- Links the piston of a 25 bore air cylinder to a coupling sleeve outside it; air to 10 bar.
- Datum: the piston's front face, forward positive.
- Piston: 6 H7 hole. An M6 washer, 1.6 thick, starts 13.9 behind the datum, followed by a nut 5.2 thick. A 6 x 1.5 O-ring seals rod to piston.
- The rod slides in a 10 mm lined bush and a lip seal, which is pushed over its front end.
- Sleeve: M8 inside, running forward from 39 to 52.55; a 10.2 pilot takes the rod's shoulder at 39.
- The nut and the sleeve are tightened to 3.5 N m, and the running surface must not be gripped.
- Loads: up to 1,750 N when the slide meets a stop: pull at the front, push at the rear.
- 4,000 are needed each year.

The rod slides through a lip seal and is partly outside, so it is stainless 303, turned from cold-drawn bar and then ground to 9.96. Both threaded ends are smaller than the running part, which lets centreless grinding pass over them. A 0.3 x 0.8 lead-in opens the seal.

A 5.98 spigot, 13.9 long, centres the piston, and the nut draws it against the shoulder. The 13 mm M8 end stops 0.55 inside the sleeve.

A hexagon socket, 4 across flats, in the front end takes the tightening torque, so nothing grips the ground surface.

The weakest section is the 4.6 thread relief behind the piston, 16.6 mm². The nut's 3.5 N m pulls about 2.9 kN. With all of the 1,750 N added, that makes 281 MPa against the cold-drawn bar's 400 MPa yield. Annealed 303 yields at about 240 MPa or less and would stretch here, so the bar is ordered cold-drawn, with at least 400 MPa yield. Each knock at the front stop pulls on both reliefs, so they have R0.5 corners.

The model, in CadQuery:

```python
"""Piston rod. The M8 end is at z = 0, the rod hangs below it."""

import math
import cadquery as cq

BORE, STROKE = 25, 20
GAP = 2  # between yoke and housing, with the yoke in
M6 = (6, 1, 5)
M8 = (8, 1.25, 6.8)
DRILL_POINT = 118
EDGE = 0.3  # broken edges, and the mouths of holes
FRONT_CLIP = 3.3
FRONT_LAND = 11
SEAL_GROOVE_W = 3.15
CUSHION_T = 3.5
CLIP_T = 1.2
PISTON_LAND = 1.3
BAND_GROOVE_W = 4
PISTON_L = 4 * PISTON_LAND + 2 * SEAL_GROOVE_W + BAND_GROOVE_W
WASHER_T = 1.6
SLEEVE_HEX = 3
PILOT_DEPTH = 1
FRONT_CAP_Y = FRONT_CLIP + CLIP_T + FRONT_LAND  # the caps' inner faces
PISTON_Y = FRONT_CAP_Y + CUSHION_T  # the piston's front face
YOKE_Y = -GAP - STROKE  # the yoke's rear face
SLEEVE_Y = YOKE_Y + SLEEVE_HEX  # the sleeve's rear face
ROD_D, ROD_PLAY = 10, 0.04
ROD_NOSE, ROD_LEAD = 13, (0.3, 0.8)  # the M8 end, and the lead-in for the rod seal
ROD_BODY = PISTON_Y - SLEEVE_Y + PILOT_DEPTH
SPIGOT_D, SPIGOT_L, ROD_TAIL = 5.98, PISTON_L - WASHER_T, 8
ROD_L = ROD_NOSE + ROD_BODY + SPIGOT_L + ROD_TAIL
NOSE_RELIEF, TAIL_RELIEF = (6.2, 2.5), (4.6, 1.6)  # diameter and width
RELIEF_R = 0.5  # their roots are round, since each knock on the front cushion pulls on them
SOCKET_AF, SOCKET_DEPTH, SOCKET_DRILL = 4, 4, (4.1, 5.5)  # holds the rod while nut and sleeve are tightened to 3.5 N m


def turned(*points):
    """A half section (radius, z), revolved about z."""
    return cq.Workplane("XZ").polyline(points).close().revolve(360, (0, 0), (0, 1))


def drilled(d, depth):
    """The room that a twist drill leaves below z = 0."""
    point = d / 2 / math.tan(math.radians(DRILL_POINT / 2))
    return turned((0, 0), (d / 2, 0), (d / 2, -depth), (0, -depth - point))


def sunk(d, depth, mouth=EDGE):
    """A flat-bottomed hole below z = 0, with a chamfered mouth."""
    return turned((0, 0), (d / 2 + mouth, 0), (d / 2, -mouth), (d / 2, -depth), (0, -depth))


def round_groove(root_d, z, width):
    """The room of an outside groove from z to z + width, with round corners at its root."""
    return (
        cq.Workplane("XY", origin=(0, 0, z))
        .circle(BORE / 2)
        .circle(root_d / 2)
        .extrude(width)
        .edges(cq.selectors.RadiusNthSelector(0))
        .fillet(RELIEF_R)
    )


def thread_lead(thread):
    """The chamfer at the start of an outside thread, to below its root."""
    return 0.8 * thread[1]


r, shoulder = (ROD_D - ROD_PLAY) / 2, -ROD_NOSE - ROD_BODY
tail = shoulder - SPIGOT_L
socket = cq.Workplane("XY").polygon(6, SOCKET_AF / math.cos(math.pi / 6)).extrude(-SOCKET_DEPTH)
rod = (
    turned((0, 0), (M8[0] / 2 - thread_lead(M8), 0), (M8[0] / 2, -thread_lead(M8)), (M8[0] / 2, -ROD_NOSE),
           (r - ROD_LEAD[0], -ROD_NOSE), (r, -ROD_NOSE - ROD_LEAD[1]), (r, shoulder + EDGE), (r - EDGE, shoulder),
           (SPIGOT_D / 2, shoulder), (SPIGOT_D / 2, tail), (M6[0] / 2, tail), (M6[0] / 2, thread_lead(M6) - ROD_L),
           (M6[0] / 2 - thread_lead(M6), -ROD_L), (0, -ROD_L))
    .cut(round_groove(NOSE_RELIEF[0], -ROD_NOSE, NOSE_RELIEF[1]))
    .cut(round_groove(TAIL_RELIEF[0], tail - TAIL_RELIEF[1], TAIL_RELIEF[1]))
    .cut(drilled(*SOCKET_DRILL))
    .cut(sunk(SOCKET_DRILL[0], 2 * EDGE))
    .cut(socket)
)

result = rod
```
